On each front arm of a mower, a plate joins the arm's foot to the wheel drive below it. Heights are from the wheel axis, which is 200 mm above the ground. The foot is the end of a 100 × 50 mm box tube, reaching from 59 to 109 mm. A gearbox of 100 mm diameter sits on the plate's inner face and an axle housing with a 104 mm flange on its outer face, held by four M8 screws on an 84 mm circle. The housing's pilot, 59.94 mm in diameter and 12.5 mm long, passes through and centres in a 3.2 mm deep recess of the gearbox. In a shock the wheel, 108 mm outboard of the inner face, brings 1.8 kN upward and 1.26 kN sideways at the ground. 600 are needed a year.

The narrow band between the gearbox and the foot decides the thickness, because below it the plate is clamped between two flanges. The moment there is 1,800 × 0.108 + 1,260 × 0.259 = 521 N m. A band 116 mm wide and 10 mm thick has a modulus of 1,933 mm³, so the stress is 269 MPa. S235 would yield, and S355 holds.

Ten millimetres also suits the pilot: it enters the recess by 2.5 mm and stays 0.7 mm off its floor, so the flanges seat first.

The outline is laser-cut. It stands 8 mm past the tube at each side for the weld, and its lower end is rounded about 6 mm outside the housing's flange. The centre hole is 60.4 mm, since the pilot locates in the gearbox and not in the plate. The four 9 mm screw holes are drilled, and the seats are masked from paint.

The model, in CadQuery:

```python
"""Front motor plate."""

import cadquery as cq

CLEAR = {3: 3.4, 4: 4.5, 5: 5.5, 6: 6.6, 8: 9, 10: 11}

TYRE_R = 200
MOTOR_PLATE = 10
GEAR_PILOT = 60
GEAR_PCD = 84
BEAM_TOP = 309

top = BEAM_TOP - TYRE_R

result = (
    cq.Workplane("XY")
    .center(0, (top - 58) / 2)
    .rect(2 * 58, top + 58)
    .extrude(MOTOR_PLATE)
    .edges("|Z").edges("<Y").fillet(56)
    .edges("|Z").edges(">Y").fillet(6)
    .faces(">Z").workplane(origin=(0, 0, 0))
    .hole(GEAR_PILOT + 0.4)
    .faces(">Z").workplane(origin=(0, 0, 0))
    .polarArray(GEAR_PCD / 2, 45, 360, 4)
    .hole(CLEAR[8])
)
```
